- Job: the suction cup of a vacuum gripper; it seals on smooth, flat lids and lifts them straight up.
- Datum: the flat shoulder of the nipple, on the cup's axis. Below it, the stem is 4 mm in diameter from 0 to 4 mm, and the barb 5 mm from 4 to 7 mm.
- The lid lies at most 20 mm below the shoulder with the cup free. The free lip measures 15 mm across.
- Neighbouring cups stand 25 mm apart.
- Load: a 138 g lid with a factor of two, so 2.71 N at 0.6 bar below atmosphere.
- Motion: shortens by at least 5 mm under vacuum with the lid on, returns by itself, and meets lids 10 degrees out of level.
- Air passage: 3 mm clear.
- Lids at up to 150 °C, halls down to -20 °C; no painting afterwards.
- Changed by hand, without tools.
- 100,000 a year.

Travel, return spring and seal can all come from one piece of rubber. Silicone of 55 Shore A stays soft over the whole temperature range, and liquid injection fills its thin walls.

The throat is 7.8 mm, with a moulding tolerance of 0.2 mm either way. At its lower limit of 7.6 mm, 45.4 mm² at 0.06 N/mm² holds 2.72 N, just enough. A throat of nominally 7.6 mm could come out at 7.4 mm and hold 2.58 N, 0.13 N short of the load. One fold above a flared lip should give the travel within a height of 17.5 mm, which a test must confirm. Its wall is an even 0.7 mm from waist to fold, thin enough to close and thick enough to spring back. The upper cone thickens toward the neck and stops the stroke. The lip thins to 0.3 mm at its edge to follow the lid.

In the neck, a 3.5 mm collar stretches 14% over the stem and seals, and a 5 mm recess behind it catches the barb.

The outside needs a split mould because of the waist. A single core keeps the seam off the sealing face and the bore, but the cup must stretch 82% at the throat to come off it.

The model, in CadQuery:

```python
"""Cup. Heights run up from the plane of the free lip; the nipple's shoulder rests on the top, at HEIGHT."""

import math
import cadquery as cq

LIP_D = 15
LIP_EDGE = 0.3  # thickness at the rim
LIP_LAND = 0.3  # flat ring that meets the work first
WAIST_D = 9.2  # leaves a throat of 7.8 ±0.2 inside the wall; the load needs 7.6
WAIST_Z = 2.6
WAIST_R = 0.5  # root of the groove between lip and fold
FOLD_D = 15.6
FOLD_Z = 6
FOLD_R = 1.2  # rim of the fold
WALL = 0.7  # even from the waist to the fold
ROOF_Z = 9.5  # top of the chamber: the upper cone thickens toward the neck and is the stroke's stop
NECK_D = 9
NECK_Z = 10
NECK_BLEND = 0.8
HEIGHT = 17.5
TOP_R = 0.3
BORE_D = 3.5
LEAD_IN = 0.3  # rounds the mouth for the barb
COLLAR_L = 4  # stretches 14% over the stem and seals on it
RECESS_D = 5  # takes the barb behind the collar
RECESS_R = 0.3  # root of the barb's shoulder
RECESS_BLEND = 0.8  # from the recess into the bellows chamber
SEAM_W = 0.1
SEAM_H = 0.03
WAIST = (WAIST_D / 2 + WAIST_R, WAIST_Z)
FOLD = (FOLD_D / 2 - FOLD_R, FOLD_Z)


def flank(a, ra, b, rb):
    """Ends of the straight flank from bend a to bend b; a bend that turns left has a positive radius."""
    way = math.atan2(b[1] - a[1], b[0] - a[0]) - math.asin((rb - ra) / math.dist(a, b))
    right = (math.sin(way), -math.cos(way))
    return (a[0] + right[0] * ra, a[1] + right[1] * ra), (b[0] + right[0] * rb, b[1] + right[1] * rb)


def blend(a, b, r):
    """Ends of the arc that rounds corner b, where the flank from a turns straight up."""
    turn = math.atan2(a[0] - b[0], b[1] - a[1])
    t = r * math.tan(turn / 2)
    return (b[0] + t * math.sin(turn), b[1] - t * math.cos(turn)), (b[0], b[1] + t)


def outside():
    """The outer face as (radius, height), from the back of the lip to the mouth of the bore."""
    lip_back = flank((LIP_D / 2, LIP_EDGE), 0, WAIST, -WAIST_R)
    lower_cone = flank(WAIST, -WAIST_R, FOLD, FOLD_R)
    upper_cone = flank(FOLD, FOLD_R, (NECK_D / 2, NECK_Z), 0)
    neck = blend(*upper_cone, NECK_BLEND)
    return (
        cq.Workplane("XZ")
        .moveTo(*lip_back[0])
        .lineTo(*lip_back[1])
        .tangentArcPoint(lower_cone[0], relative=False)
        .lineTo(*lower_cone[1])
        .tangentArcPoint(upper_cone[0], relative=False)
        .lineTo(*neck[0])
        .tangentArcPoint(neck[1], relative=False)
        .lineTo(NECK_D / 2, HEIGHT - TOP_R)
        .tangentArcPoint((NECK_D / 2 - TOP_R, HEIGHT), relative=False)
        .lineTo(BORE_D / 2 + LEAD_IN, HEIGHT)
        .wire()
        .val()
    )


def inside():
    """The air passage as (radius, height), from the sealing face to the mouth of the bore."""
    shoulder_z = HEIGHT - COLLAR_L
    # The lip thins toward its rim
    lip_face = flank((LIP_D / 2 - LIP_LAND, 0), 0, WAIST, -WAIST_R - WALL)
    # Floor and roof of the bellows chamber
    floor = flank(WAIST, -WAIST_R - WALL, FOLD, FOLD_R - WALL)
    roof = flank(FOLD, FOLD_R - WALL, (RECESS_D / 2, ROOF_Z), 0)
    recess = blend(*roof, RECESS_BLEND)
    return (
        cq.Workplane("XZ")
        .moveTo(*lip_face[0])
        .lineTo(*lip_face[1])
        .tangentArcPoint(floor[0], relative=False)
        .lineTo(*floor[1])
        .tangentArcPoint(roof[0], relative=False)
        .lineTo(*recess[0])
        # Barb recess, collar and mouth
        .tangentArcPoint(recess[1], relative=False)
        .lineTo(RECESS_D / 2, shoulder_z - RECESS_R)
        .tangentArcPoint((RECESS_D / 2 - RECESS_R, shoulder_z), relative=False)
        .lineTo(BORE_D / 2, shoulder_z)
        .lineTo(BORE_D / 2, HEIGHT - LEAD_IN)
        .tangentArcPoint((BORE_D / 2 + LEAD_IN, HEIGHT), relative=False)
        .wire()
        .val()
    )


outer, inner = outside(), inside()

# Wall
rim = (
    cq.Workplane("XZ")
    .moveTo(LIP_D / 2 - LIP_LAND, 0)
    .lineTo(LIP_D / 2, 0)
    .lineTo(LIP_D / 2, LIP_EDGE)
    .wire()
    .val()
)
profile = cq.Wire.assembleEdges(outer.Edges() + inner.Edges() + rim.Edges())
wall = cq.Workplane("XZ").add(profile).toPending().revolve(360, (0, 0, 0), (0, 1, 0))

# Seam, on the outside only: the sealing face and the bore stay smooth
seam = (
    cq.Workplane(cq.Plane(origin=outer.startPoint(), xDir=(0, 1, 0), normal=outer.tangentAt(0)))
    .rect(SEAM_W, 2 * SEAM_H)
    .sweep(outer)
)

result = wall.union(seam).union(seam.mirror("YZ"))
```
